This is the middle housing of a servo motor: it holds the stator, lines up the two end housings and carries heat away. Measured rearward from its front face, a 158 mm register enters for 5.5 mm, a stator of 160.05 mm diameter lies from 21 to 75 mm, and the rear housing meets it at 69 mm with a 168 mm socket 8.5 mm deep, which must be sealed there against coolant. A 2 mm pin, half sunk in the stator's back at 255 degrees, sets its angle. Four M10 tie bolts pass from end to end on a 184 mm circle at 30 degrees and every 90; four M10 screws from the rear enter on the same circle at 60 degrees and every 90. The stator reacts 45.1 N m and reaches 120 °C. Stay within 180 mm square; 6,000 a year.

Everything but the fits and threads is the same along the length, so I extrude the section in 6063-T6 and saw it. The barrel is 175 mm across, which leaves 7.5 mm of wall round the stator. Eight flat ribs reach 89 mm from the axis: four are hollow for the tie bolts and four take threads 21 mm deep. The pin's groove is extruded too.

The stator is held by a shrink fit. The seat is bored 0.175 to 0.215 mm under 160, so the grip is at least 0.225 mm cold. Aluminium outgrows steel by about 0.18 mm at 120 °C, and the 0.04 mm left still holds roughly 300 N m. At the tightest, hoop stress is 0.265 / 160 × 69,000 = 114 MPa, which this temper bears.

A 1 mm step at 21 mm stops the stator. The rear spigot is 8 mm long, with an O-ring groove 1.15 mm deep that leaves 2.85 mm of wall, and 1.8 mm where it crosses the pin's groove, which is still closed against coolant. It is finished after the stator has stretched it. So is the front register: it ends only 15.5 mm from the stator, which opens it by about 0.1 mm, more than its fit allows.

CAD program (FreeCAD, mm):

```python
"""Frame. Z points rearward from the motor's flange face, so the frame's front face lies at z = 18; angles are seen from the rear."""

import math
import FreeCAD as App
import Part
from FreeCAD import Vector

FLANGE_T = 18
SEAM = 87
REGISTER_PLAY = 0.01
DIAGONAL = 230
BOLT_R, BOLT_HOLE, TIE_AT, REAR_SCREW_AT = 92, 11, 30, 60
REGISTER_D = 158
GROOVE_W = 2
GROOVE_DEEP = 1.15
REAR_GROOVE = 89
BARREL_R, RIB_IN, RIB_OUT, RIB_TOP = 87.5, 36, 54, 89
FRAME_SPIGOT_D, FRAME_END, FRAME_THREAD = 168, 95, 21
FIRST_TOOTH = 15
STACK_Z = 39
STATOR_D = 160
CLOCK_GROOVE = 2.1
CLOCK_AT = FIRST_TOOTH + 240

ORIGIN, AXIS_Z = Vector(0, 0, 0), Vector(0, 0, 1)


def polar(r, angle):
    return r * math.cos(math.radians(angle)), r * math.sin(math.radians(angle))


def circle_of(r, count, first=0):
    return [polar(r, first + 360 * k / count) for k in range(count)]


def turned(points):
    """A solid of revolution about Z from (radius, z) points."""
    corners = [Vector(r, 0, z) for r, z in points]
    return Part.Face(Part.makePolygon(corners + corners[:1])).revolve(ORIGIN, AXIS_Z, 360)


def band(inner, outer, start, end):
    return turned([(inner, start), (outer, start), (outer, end), (inner, end)])


def tapped_hole(d, pitch, depth):
    """A blind thread under z = 0: the thread at its major diameter, then the tap drill and its point."""
    core, drilled = (d - pitch) / 2, depth + 3 * pitch
    return turned([(0, 0), (d / 2, 0), (d / 2, -depth), (core, -depth), (core, -drilled), (0, -drilled - 0.36 * core)])


def tapped_holes(d, pitch, depth, z, places):
    return [tapped_hole(d, pitch, depth).translated(Vector(x, y, z)) for x, y in places]


def ribs():
    """Eight flat-topped ribs, two on each side of the square."""
    width = RIB_OUT - RIB_IN
    boxes = []
    for k in range(4):
        for y in (RIB_IN, -RIB_OUT):
            box = Part.makeBox(27, width, FRAME_END - FLANGE_T, Vector(RIB_TOP - 27, y, FLANGE_T))
            boxes.append(box.rotated(ORIGIN, AXIS_Z, 90 * k))
    return boxes


FRAME_SPIGOT_R = (FRAME_SPIGOT_D - REGISTER_PLAY) / 2
FRAME_BORE_CUT = [(STATOR_D / 2 + 0.6, FRAME_END), (STATOR_D / 2, FRAME_END - 1), (STATOR_D / 2, STACK_Z), (REGISTER_D / 2, STACK_Z),
                  (REGISTER_D / 2, FLANGE_T + 1), (REGISTER_D / 2 + 0.6, FLANGE_T)]


def spigot_cut():
    """The ring turned off round the spigot, with a 0.5 radius at the spigot's root."""
    r, outer = 0.5, DIAGONAL / 2 - 7
    top = Vector(FRAME_SPIGOT_R - 0.5, 0, FRAME_END)
    arc_start = Vector(FRAME_SPIGOT_R, 0, SEAM + r)
    arc_end = Vector(FRAME_SPIGOT_R + r, 0, SEAM)
    inset = r * (1 - math.sqrt(0.5))
    arc_mid = Vector(FRAME_SPIGOT_R + inset, 0, SEAM + inset)
    side = Part.makePolygon([top, Vector(FRAME_SPIGOT_R, 0, FRAME_END - 0.8), arc_start])
    root = Part.Arc(arc_start, arc_mid, arc_end).toShape()
    rest = Part.makePolygon([arc_end, Vector(outer, 0, SEAM), Vector(outer, 0, FRAME_END), top])
    return Part.Face(Part.Wire(side.Edges + [root] + rest.Edges)).revolve(ORIGIN, AXIS_Z, 360)


def clock_groove():
    """The groove for the stator's pin, round-bottomed and open to the bore."""
    inner, outer, half = STATOR_D / 2 - 4, STATOR_D / 2, CLOCK_GROOVE / 2
    start, end = Vector(outer, -half, FLANGE_T), Vector(outer, half, FLANGE_T)
    sides = Part.makePolygon([end, Vector(inner, half, FLANGE_T), Vector(inner, -half, FLANGE_T), start])
    bottom = Part.Arc(start, Vector(outer + half, 0, FLANGE_T), end).toShape()
    groove = Part.Face(Part.Wire(sides.Edges + [bottom])).extrude(Vector(0, 0, FRAME_END - FLANGE_T))
    return groove.rotated(ORIGIN, AXIS_Z, CLOCK_AT)


def frame_section():
    """The extruded section: a barrel with eight ribs, four of them hollow for the tie bolts, and a groove for the stator's pin."""
    length = FRAME_END - FLANGE_T
    section = Part.makeCylinder(BARREL_R, length, Vector(0, 0, FLANGE_T))
    section = section.fuse(ribs()).removeSplitter()
    corners = []
    for e in section.Edges:
        c = e.CenterOfMass
        if e.BoundBox.ZLength > 1 and math.hypot(c.x, c.y) > BARREL_R - 0.01 and min(abs(c.x), abs(c.y)) > 1:
            corners.append(e)
    section = section.makeFillet(2, corners)
    holes = [Part.makeCylinder(BOLT_HOLE / 2, length, Vector(x, y, FLANGE_T)) for x, y in circle_of(BOLT_R, 4, TIE_AT)]
    return section.cut(holes + [clock_groove()])


frame = frame_section()
frame = frame.cut(spigot_cut())
frame = frame.cut(band(FRAME_SPIGOT_D / 2 - GROOVE_DEEP, BARREL_R, REAR_GROOVE, REAR_GROOVE + GROOVE_W))
frame = frame.cut(turned([(0, FRAME_END), *FRAME_BORE_CUT, (0, FLANGE_T)]))
frame = frame.cut(tapped_holes(10, 1.5, FRAME_THREAD, SEAM, circle_of(BOLT_R, 4, REAR_SCREW_AT)))

result = frame.removeSplitter()
Part.show(result)
```
